- The inner plate of a centrifuge's lid. It covers the cold chamber and carries everything in the lid.
- Datum: on its underside, over the spindle; y to the rear, z up.
- Painted cover: slips over from above, inside 543 wide, y −309.5 to 264.5, underside of its top at z 48.5; M5 from behind at x ±70, z 30.
- Robot's opening: 162 × 212 mm, corners of 14, centred at y 104. The wiper frame round it sits on top, on M3 screws countersunk from below at x 0, y −23 and at x ±102, y 7, 104 and 201.
- Sliding hatch: rails with M6 bolts at x ±150, y −203, −60, 70 and 213; end stops with M6 at x ±136, y −267.5 and 247.5; their buffers with M4 at x ±85, y −264 and 244; drive with M3 at x −208 and −175, y −46 and 54.
- Cables: a grommet in a 16 mm hole at x −177, y 235.
- Hinges: M5 from behind at x ±165 and ±205, z 35.
- Handle: M6 from the front at x ±249, z 22.
- Catches: 3 × 28 mm, hanging through at x ±229, y −262, from shoulders 44 wide that lie on top of the plate.
- Gas springs: 624 N upward each at x ±238, y 215, on M5 screws at x ±193 and ±210.
- The whole lid weighs 21 kg. Below is moist air and disinfectant.
- 200 a year.

The underside sees condensation and disinfectant, so I use 304, 3 mm thick and passivated, with no paint to chip near the samples.

The opening removes 162 mm of the width just where the springs hold up the rest of the lid. Ahead of them the weight bends the plate with about 49 N m. I fold all four edges up by 45 mm. Beside the opening, two bands with their lips then carry this at about 13 MPa; flat bands would see 80 and sag on the seals.

The lips also give hinges and handle an upright face to bolt to. The rear lip ends at x ±217, level with the hinges' outer ends. The sides leave 0.5 mm of play for the cover.

The catches hang through close slots and are welded on top, so the pull doesn't rest on the weld alone. The threads are clinch nuts of hardened stainless steel, because ordinary ones flatten on 304. The bolt holes are cut in one laser program, so rails, stops and drive line up.

CAD program (build123d, mm):

```python
"""Lid plate. Its rear lip ends level with the hinges' outer ends; between the hinges the painted cover's rear wall is a tongue that springs over it."""

import math
from build123d import *

T1 = 1.52
T3 = 3.04
T5 = 4.76
BEND = {T1: 1.6, T3: 3.2, T5: 5}  # inside bend radius of each gauge
CLEAR = {2: 2.4, 3: 3.4, 4: 4.5, 5: 5.5, 6: 6.6, 8: 9, 12: 13.5}  # clearance holes
CLINCH = {5: 6.4, 6: 8.7}  # holes for self-clinching nuts
NEST = 0.5
LOOM, LOOM_D = (-177, 235), 16
Z_LID = 886
LID_H = 50
LID_X = 273
LID_FRONT = -311
LID_REAR = 266
OPENING = (162, 212)
OPENING_R = 14
OPENING_Y = 104
DOME_AT = (-190, 4)
HINGE_X = 185
HINGE_Z = 905
HINGE_W = 64
HINGE_SCREW = 20
LEAF_SCREW_Z = 16
STRUT_X = 238
STRUT_Y = 215
EYE_W = 10
STRUT_SCREWS = (23, 40)
HANDLE_Z = 22
HANDLE_HALF = 204
BRACKET_SCREW = 45
HATCH_TRAVEL = 240
HATCH_Y = 110
HATCH_HALF = (122, 128)
FRAME_SCREWS = [(0, -127)] + [(s * 102, y) for s in (-1, 1) for y in (-97, 0, 97)]
RAIL_X = 110
RAIL_Y = 5
RAIL_SCREW_X, RAIL_SCREWS, BAR_SCREW_X = 40, (-208, -65, 65, 208), 136
MODULE = 1.5
TEETH = 48
RACK_PITCH_X = -107.5
PINION_AT = (RACK_PITCH_X - MODULE * TEETH / 2, DOME_AT[1])
DRIVE_FEET = [(x, sy * 50) for x in (-64.5, -31.5) for sy in (-1, 1)]
HATCH_ENDS = ((HATCH_Y + HATCH_HALF[1], 1), (HATCH_Y - HATCH_HALF[1] - HATCH_TRAVEL, -1))
BAR_Y = 9.5
BUFFER_D = 12
BUFFER_X = 85
LATCH_X = 229
LATCH_Y = -262
CATCH_W = 28
ADD, CUT = Mode.ADD, Mode.SUBTRACT
X, Y, Z = Vector(1, 0, 0), Vector(0, 1, 0), Vector(0, 0, 1)


def facing(point, way=Z):
    """A place whose z points that way."""
    return Location(Plane(origin=point, x_dir=Y if abs(Vector(way).X) > 0.9 else X, z_dir=way))


def around(middle, offsets, z=0):
    return [(middle[0] + x, middle[1] + y, z) for x, y, *_ in offsets]


def block(x0, x1, y0, y1, z0, z1, mode=ADD):
    with Locations((min(x0, x1), min(y0, y1), min(z0, z1))):
        Box(abs(x1 - x0), abs(y1 - y0), abs(z1 - z0), align=Align.MIN, mode=mode)


def rods(points, d, length, way=Z, mode=ADD):
    with Locations(*[facing(p, way) for p in points]):
        Cylinder(d / 2, length, align=(Align.CENTER, Align.CENTER, Align.MIN), mode=mode)


def holes(points, d, depth, way=Z):
    rods(points, d, depth, way, CUT)


def countersinks(points, thread, way):
    """Seats for ISO 10642 heads."""
    with Locations(*[facing(p, way) for p in points]):
        Cone(1.12 * thread, thread / 2, 0.62 * thread, align=(Align.CENTER, Align.CENTER, Align.MIN), mode=CUT)


def outline(points, plane=Plane.XY):
    """A polygon; a third number rounds that corner."""
    with BuildSketch(plane) as sketch:
        Polygon(*[p[:2] for p in points], align=None)
        for p in points:
            if len(p) > 2:
                fillet(sketch.vertices().sort_by_distance((p[0], p[1], 0))[0], p[2])
    return sketch.sketch


def windows(middles, w, h, r, plane=Plane.XY):
    """Rounded rectangles; slots, if the radius is half the height."""
    with BuildSketch(plane) as sketch:
        with Locations(*middles):
            SlotOverall(w, h) if r == h / 2 else RectangleRounded(w, h, r)
    return sketch.sketch


def flange(a, b, out, up, t, height, wider=0.0, angle=90):
    """Folds a flange from the edge a to b of the sheet's outer face. The sheet runs on toward out and folds toward up; wider closes a box's corners."""
    a, b, r = Vector(a), Vector(b), BEND[t]
    plane, along = Plane(origin=a, x_dir=out, z_dir=out.cross(up)), (b - a).normalized()
    on = lambda radius, deg: Vector(radius * math.sin(math.radians(deg)), r + t - radius * math.cos(math.radians(deg)))
    leg = Vector(math.cos(math.radians(angle)), math.sin(math.radians(angle))) * (height - r - t)
    with BuildSketch(plane) as corner:
        with BuildLine():
            ThreePointArc(on(r + t, 0), on(r + t, angle / 2), on(r + t, angle))
            Line(on(r + t, angle), on(r, angle))
            ThreePointArc(on(r, angle), on(r, angle / 2), on(r, 0))
            Line(on(r, 0), on(r + t, 0))
        make_face()
    extrude(corner.sketch, (b - a).length, dir=along)
    straight = [on(r + t, angle), on(r + t, angle) + leg, on(r, angle) + leg, on(r, angle)]
    extrude(outline([(p.X, p.Y) for p in straight], Plane(origin=a - along * wider, x_dir=out, z_dir=plane.z_dir)), (b - a).length + 2 * wider, dir=along)


def tray(x0, x1, y0, y1, t, height, up=Z, ends=True, closed=False, spans=(None, None)):
    """A sheet with its outer face on z = 0 and flanges at both sides, and at both ends too. The sizes are outside ones; spans shortens the front and the rear flange."""
    k = t + BEND[t]
    ya, yb = (y0 + k, y1 - k) if ends else (y0, y1)
    block(x0 + k, x1 - k, ya, yb, 0, t * up.Z)
    for x, out in ((x0 + k, -X), (x1 - k, X)):
        flange((x, ya, 0), (x, yb, 0), out, up, t, height, (k - 0.1) * closed)
    for y, out, lips in zip((ya, yb), (-Y, Y), spans) if ends else ():
        for a, b in lips or [(x0 + k, x1 - k)]:
            flange((a, y, 0), (b, y, 0), out, up, t, height, (k - t - 0.2) * closed)


LEAF_SCREWS = [(s * HINGE_X + d * HINGE_SCREW, HINGE_Z + LEAF_SCREW_Z - Z_LID) for s in (-1, 1) for d in (-1, 1)]
SHELL_SCREWS = [(s * 70, 30) for s in (-1, 1)]
HANDLE_SCREWS = [(s * (HANDLE_HALF + BRACKET_SCREW), HANDLE_Z) for s in (-1, 1)]
RAILS = [Pos(s * RAIL_X, RAIL_Y, T3) * Rot(0, 0, 90 - 90 * s) for s in (-1, 1)]
RAIL_HOLES, BAR_HOLES = [(RAIL_SCREW_X, y) for y in RAIL_SCREWS], [(s * BAR_SCREW_X, BAR_Y) for s in (-1, 1)]
STOP_BARS = [Pos(0, y, T3) * Rot(0, 0, 90 - 90 * way) for y, way in HATCH_ENDS]
BUFFERS = [(s * BUFFER_X, BUFFER_D / 2) for s in (-1, 1)]
RAIL_SCREW_PLACES, BAR_SCREW_PLACES, BUFFER_PLACES = (
    [tuple((place * Pos(*p, -T3)).position) for place in places for p in points] for places, points in ((RAILS, RAIL_HOLES), (STOP_BARS, BAR_HOLES), (STOP_BARS, BUFFERS)))
STRUT_BRACKET_X = STRUT_X - EYE_W / 2
STRUT_BRACKET_SCREWS = [(s * (STRUT_BRACKET_X - x), STRUT_Y) for s in (-1, 1) for x in STRUT_SCREWS]

side, rear = LID_X - T1 - NEST, HINGE_X + HINGE_W / 2
with BuildPart() as part:
    tray(-side, side, LID_FRONT + T1, LID_REAR - T1, T3, LID_H - 5, spans=(None, [(-rear, rear)]))
    extrude(windows([(0, OPENING_Y)], *OPENING, OPENING_R), T3, mode=CUT)
    for s in (-1, 1):
        block(s * LATCH_X - T3 / 2 - 0.15, s * LATCH_X + T3 / 2 + 0.15, LATCH_Y - CATCH_W / 2 - 0.15, LATCH_Y + CATCH_W / 2 + 0.15, 0, T3, CUT)
    holes(RAIL_SCREW_PLACES + BAR_SCREW_PLACES, CLEAR[6], T3)
    holes(BUFFER_PLACES, CLEAR[4], T3)
    holes(around(PINION_AT, DRIVE_FEET) + around((0, OPENING_Y), FRAME_SCREWS), CLEAR[3], T3)
    countersinks(around((0, OPENING_Y), FRAME_SCREWS), 3, Z)
    holes(STRUT_BRACKET_SCREWS, CLINCH[5], T3)
    holes([LOOM], LOOM_D, T3)
    holes([(x, LID_REAR - T1, z) for x, z in LEAF_SCREWS + SHELL_SCREWS], CLINCH[5], T3, -Y)
    holes([(x, LID_FRONT + T1, z) for x, z in HANDLE_SCREWS], CLINCH[6], T3, Y)

result = part.part
```
